Upper half of the gearbox that drives a toy car's rear axle. It also carries the receiver board. Datum: axle centre at the car's mid-plane; x left, y back, z up. The lower half meets it at z = 0.

- Motor: 24.2 wide, 18.3 high over its flats, axis at y = -34.2, body from x = -11 to 19.8, front boss 8; its rear boss, also 8, reaches x = 21.6, and its two tags at 8 to each side of the axis reach x = 23.3. It needs air, and its leads leave upward.
- Gear pin 2 x 20 at y = -18, from x = -29.1. Its wheel has a tip radius of 13.65.
- Axle gear: tip radius 14.85, journals 7 at x = -30.2 to -27 and -12.8 to -10.
- Axle: hexagon bar 4 over its flats, 4.6 over its corners, right through the case.
- Lower half's screw posts at (x, y) = (27.9, -25), (-3.5, -11.5), (22, -10).
- Board: underside at z = 18, holes at (26.3, 5.5) and (-3, -22.5).
- Chassis ribs leave y = -48.9 to 10.4 and z = 10.9 at the sides.
- Tooth force 13 N at the axle gear.
- 50,000 a year, used in the dry. Teeth, pin and journals run in silicone grease.

Motor, pin and axle gear all lie in the joint, so each gets a half-round seat or a pocket here and drops into the open lower half during assembly. None of them has to be threaded through a wall.

The case is ABS, injection moulded, drawn upward. It is hidden and lightly loaded, so 1.2 mm walls do, with rounded corners inside and out. The flat part is 10.6 mm high, which leaves 9.4 inside for the motor's 9.15. The gears need more, so a bulge rises over them, with radii of 15.7 and 14.4 inside: about 0.8 mm of air round each wheel.

The journals run in 7.2 mm seats, and the pin lies in 2.04 mm ones. The block round the pin's inner end measures 4.5 by 5.7 mm; solid, it would sink and pull at the seat. So it has a pocket of 2.1 by 3.3 mm, from the joint up to the roof, which leaves walls of about 1.2 mm; the pin rests in the one next to the gears. Three wells take the screws. Two posts lift the board to z = 18, clear of the 16.9 mm bulge. Four slots over the motor let heat out, and a 4 mm hole passes its leads.

The model, in FreeCAD:

```python
"""Drive case upper, drawn where it sits in the car: the axle's centre lies at (0, 166, 45), not at the origin."""

import math
import FreeCAD as App
import Part
from FreeCAD import Vector

RIB = 1.2
DRAFT = 1.0
PIN_DRAFT = 0.6  # bosses, ribs and bores
ROOT_R = 0.4
PLAY = 0.2  # on the diameter of a moulded running fit
PILOT_D, CLEAR_D, POST_D, WELL_D = 2.1, 2.9, 5.2, 5.6
SEAT = 1.8  # plastic under a screw's head
REAR_AXLE = (166, 45)


def polar(radius, angle, about=(0, 0)):
    return about[0] + radius * math.cos(math.radians(angle)), about[1] + radius * math.sin(math.radians(angle))


def lean(height, draft=DRAFT):
    return abs(height) * math.tan(math.radians(draft))


def prism(outline, start, end, r=0, inset=0, draft=DRAFT):
    """A drafted extrusion of a square-cornered, anticlockwise outline: full size at start, leaning in toward end.

    The corners have radius r at no inset; they are cones, so that the walls keep their draft.
    """
    levels = [(start, inset), (end, inset + lean(end - start, draft))]
    corners = [Vector(x, y, 0) for x, y in outline]
    normals = [(b - a).cross(Vector(0, 0, 1)).normalize() for a, b in zip(corners, corners[1:] + corners[:1])]
    low, high, faces = [], [], []
    for k, corner in enumerate(corners):
        before, after = normals[k - 1], normals[k]
        bend = math.copysign(r, before.cross(after).z)  # negative in a hollow
        centre = corner - (before + after) * bend
        ways = [before, (before + after).normalize(), after] if r else [before + after]
        for ring, (z, step) in zip((low, high), levels):
            ring.append([centre + Vector(0, 0, z) + w * (bend - step) for w in ways])
        if r:
            faces += Part.makeLine(low[k][0], high[k][0]).revolve(centre, Vector(0, 0, bend), 90).Faces
    for k in range(len(corners)):
        a, b, c, d = low[k - 1][-1], low[k][0], high[k][0], high[k - 1][-1]
        faces.append(Part.Face(Part.makePolygon([a, b, c, d, a])))
    for ring in (low, high):
        edges = []
        for k, points in enumerate(ring):
            edges.append(Part.LineSegment(ring[k - 1][-1], points[0]).toShape())
            if r:
                edges.append(Part.Arc(*points).toShape())
        faces.append(Part.Face(Part.Wire(edges)))
    return Part.Solid(Part.Shell(faces))


def rounded(solid, radius, floor):
    """A tub or a pocket with a radius on all the edges of its floor."""
    return solid.makeFillet(radius, [e for e in solid.Edges if e.CenterOfMass.z > floor - 0.01])


def box(x0, x1, y0, y1):
    return [(x0, y0), (x1, y0), (x1, y1), (x0, y1)]


def rod(centre, d, x0, x1):
    """A round bar along x, centred at (y, z)."""
    return Part.makeCylinder(d / 2, x1 - x0, Vector(x1, *centre), Vector(-1, 0, 0))


def post(spot, joint, root):
    """A boss for a tapping screw, from its root in the wall up to the joint."""
    r = POST_D / 2
    return Part.makeCone(r + lean(joint - root, PIN_DRAFT), r, joint - root, Vector(*spot, root))


def pilot(spot, joint, floor):
    r, mouth = PILOT_D / 2, 0.3
    hole = Part.makeCone(r - lean(joint - floor, 0.55), r, joint - mouth - floor, Vector(*spot, floor))
    return hole.fuse(Part.makeCone(r, r + mouth, mouth + 0.01, Vector(*spot, joint - mouth)))


def well(spot, joint, root):
    """The boss that a screw's head sits in, from its root in the wall down to the joint."""
    r = WELL_D / 2 + RIB
    return Part.makeCone(r, r + lean(root - joint, PIN_DRAFT), root - joint, Vector(*spot, joint))


def well_hole(spot, joint, mouth):
    seat = joint + SEAT
    head = Part.makeCone(WELL_D / 2, WELL_D / 2 + lean(mouth - seat, PIN_DRAFT), mouth - seat, Vector(*spot, seat))
    return head.fuse(Part.makeCylinder(CLEAR_D / 2, SEAT + 2, Vector(*spot, joint - 1)))


GEAR_PIN_D = 2
PIN_PLAY = 0.04  # a gear's pin in its seats
MOTOR_280 = dict(body=30.8, boss=8)
DRIVE_MODULE, DRIVE_TEETH = 0.6, (10, 44, 12, 48)
DRIVE_GEAR = polar(DRIVE_MODULE * sum(DRIVE_TEETH[2:]) / 2, 180, REAR_AXLE)
DRIVE_MOTOR = polar(DRIVE_MODULE * sum(DRIVE_TEETH[:2]) / 2, 180, DRIVE_GEAR)
DRIVE_FACE, DRIVE_HALF, DRIVE_FRONT, DRIVE_BACK, DRIVE_HIGH, DRIVE_WALL = -11, 33, 117.5, 176, 10.6, 1.2
GEARS_IN, GEARS_OUT = -12, -27.6  # the gears' room
DRIVE_SCREWS = [(27.9, 141), (-3.5, 154.5), (22, 156)]
BOARD_AT = (8, 162, 63)
BOARD_HOLES = [(18.3, 9.5), (-11, -18.5)]

my, az = DRIVE_MOTOR[0], REAR_AXLE[1]
radius, top, floor = DRIVE_WALL / 2, az + DRIVE_HIGH, az + DRIVE_HIGH - DRIVE_WALL
left, right, front, back = DRIVE_WALL - DRIVE_HALF, DRIVE_HALF - DRIVE_WALL, DRIVE_FRONT + DRIVE_WALL, DRIVE_BACK - DRIVE_WALL
face, end, pin = DRIVE_FACE - 0.15, DRIVE_FACE + MOTOR_280["body"] + 0.15, DRIVE_GEAR[0]
bulge_out, bulge_in = GEARS_OUT - 0.2 - DRIVE_WALL, GEARS_IN - 0.4 + DRIVE_WALL


def bulge(inset):
    slab = prism(box(bulge_out, bulge_in, 120, 190), az, az + 25, inset=inset, draft=PIN_DRAFT)
    # an outline drawn taut round the two gears
    big, small = 16.9 - inset, 15.6 - inset
    c = (small - big) / (REAR_AXLE[0] - pin)
    s = math.sqrt(1 - c * c)
    a, b, d = [Vector(-40, REAR_AXLE[0] + big * y, az + big * z) for y, z in ((c, -s), (1, 0), (c, s))]
    e, f, g = [Vector(-40, pin + small * y, az + small * z) for y, z in ((c, s), (-1, 0), (c, -s))]
    outline = Part.Wire([Part.Arc(a, b, d).toShape(), Part.makeLine(d, e), Part.Arc(e, f, g).toShape(), Part.makeLine(g, a)])
    drum = slab.common(Part.Face(outline).extrude(Vector(40, 0, 0)))
    return drum.makeFillet(radius + DRIVE_WALL - inset, [e for e in drum.Edges if e.CenterOfMass.z > az + 1 and e.BoundBox.XLength < 1])


bays = [[(left, front), (GEARS_IN - 0.4, front), (GEARS_IN - 0.4, back), (GEARS_OUT - 0.2, back), (GEARS_OUT - 0.2, 140), (GEARS_OUT - 2.6, 140), (GEARS_OUT - 2.6, back), (left, back)],
        box(face, end, front, my + 12.4),
        [(end + DRIVE_WALL, front), (right, front), (right, back), (face, back), (face, pin + 1.9), (face + 3.3, pin + 1.9), (face + 3.3, my + 13.6), (end + DRIVE_WALL, my + 13.6)],
        box(face, face + 3.3 - DRIVE_WALL, my + 13.6, pin + 1.9 - DRIVE_WALL)]  # gears; motor; screws, round the seat of the gear's pin; the pocket that keeps that seat's block from sinking

case = rounded(prism(box(-DRIVE_HALF, DRIVE_HALF, DRIVE_FRONT, DRIVE_BACK), az, top, 2), radius + DRIVE_WALL, top)
case = case.fuse(bulge(0)).removeSplitter()
# the inside corners, where the bulge rises from the case
case = case.makeFillet(radius, [e for e in case.Edges if bulge_out < e.CenterOfMass.x < bulge_in
                                and e.CenterOfMass.z > az + 0.1 and e.BoundBox.ZMax < top + 0.5])
case = case.cut([bulge(DRIVE_WALL)] + [rounded(prism(bay, az, floor, 0.75, draft=PIN_DRAFT), radius, floor) for bay in bays]).removeSplitter()
case = case.cut([rod(DRIVE_MOTOR, MOTOR_280["boss"] + 0.1, -14, 0), prism(box(18, 24, my - 9.2, my + 9.2), az - 1, az + 4.2)]).removeSplitter()
case = case.cut([rod(DRIVE_GEAR, GEAR_PIN_D + PIN_PLAY, GEARS_OUT - 1.6, GEARS_OUT + 18.6),
                 rod(REAR_AXLE, 7 + PLAY, GEARS_OUT - 3, -9), rod(REAR_AXLE, 6, -40, 40)]).removeSplitter()

board_spots = [(BOARD_AT[0] + x, BOARD_AT[1] + y) for x, y in BOARD_HOLES]
case = case.fuse([well(p, az, top - 1) for p in DRIVE_SCREWS] + [post(p, BOARD_AT[2], top - 0.5) for p in board_spots]).removeSplitter()
# the roots of the bosses that stand clear of the walls
case = case.makeFillet(ROOT_R, [e for e in case.Edges if e.isClosed() and floor - 0.01 < e.CenterOfMass.z < top + 0.01
                                and e.CenterOfMass.y < DRIVE_BACK - 5])
case = case.cut([well_hole(p, az, az + 12) for p in DRIVE_SCREWS] + [pilot(p, BOARD_AT[2], top - 0.8) for p in board_spots]).removeSplitter()
case = case.cut([prism(box(x, x + 2.6, my - 6, my + 6), az + 8, az + 12, 1.2, draft=0) for x in (-6, -0.5, 5, 10.5)]
                + [Part.makeCylinder(2, 4, Vector(24.5, my, az + 8))]).removeSplitter()  # vents; the motor's leads

result = case
Part.show(result)
```
